On top of a small underwater vehicle, the front feet of two carrying handles need tying together, and the same piece props up the rear edge of a plate with a line reel on it.

Datum: midway between the feet, on their upper faces; y aft, mm. An M5 tie rod comes up through each foot at x = ±115, with a nut and a 10 mm washer on top. The feet reach out to x = ±121. The reel's plate lies 3 mm above the feet, and its rear edge is at y = 16. Two M4 screws come up into the reel's supports at (±29, −2). Another metal part ends at y = −19, at the same level. The float's crown is 9 mm below.

Plate and reel weigh about 0.3 kg, half of it borne here. Sea water at times. One piece.

The gap between feet and plate is 3 mm, so this is a flat strip of 3 mm sheet. I use 5052 aluminium, which stands up to sea water, and laser cut it; nothing needs bending.

It is 248 mm long. That puts the ends 9 mm beyond the tie rods' centres, so the 10 mm washers bear fully. It is 36 mm wide: the front edge stays 1 mm clear of the neighbour at y = −19, and the rear edge reaches 2 mm past the reel's plate, which therefore rests on metal right to its end.

The load is small. With 1.5 N shared by the two inner screws, each 86 mm from a tie rod, the bending stress is 0.75 × 86 / ((36 − 4.5) × 3² / 6) = 1.4 MPa. Holes are 5.5 mm at the ends and 4.5 mm for the reel's screws. The corners are rounded to 3 mm, since hands reach for the handles here.

The part in CadQuery (millimetres):

```python
"""Strap."""

import cadquery as cq

SIDES = (-1, 1)  # starboard, port
CLEAR = {2: 2.4, 3: 3.4, 4: 4.5, 5: 5.5, 6: 6.6}
FRAME_X = 115
TIE_Y = (-128, 135)
STRAP_L, STRAP_W, SHEET_T = 248, 36, 3
CHEEK_X = 25
CHEEK_T = 8
CHEEK_SCREWS = (-130, -176)
CHEEK_HOLES = [(s * (CHEEK_X + CHEEK_T / 2), y) for y in CHEEK_SCREWS for s in SIDES]

strap = (
    cq.Workplane("XY")
    .box(STRAP_L, STRAP_W, SHEET_T, centered=(True, True, False))
    .edges("|Z")
    .fillet(3)
)
strap = strap.cut(
    cq.Workplane("XY")
    .pushPoints([(s * FRAME_X, 0) for s in SIDES])
    .circle(CLEAR[5] / 2)
    .extrude(SHEET_T)
)
strap = strap.cut(
    cq.Workplane("XY")
    .pushPoints([(x, y - TIE_Y[0]) for x, y in CHEEK_HOLES[:2]])
    .circle(CLEAR[4] / 2)
    .extrude(SHEET_T)
)

result = strap
```
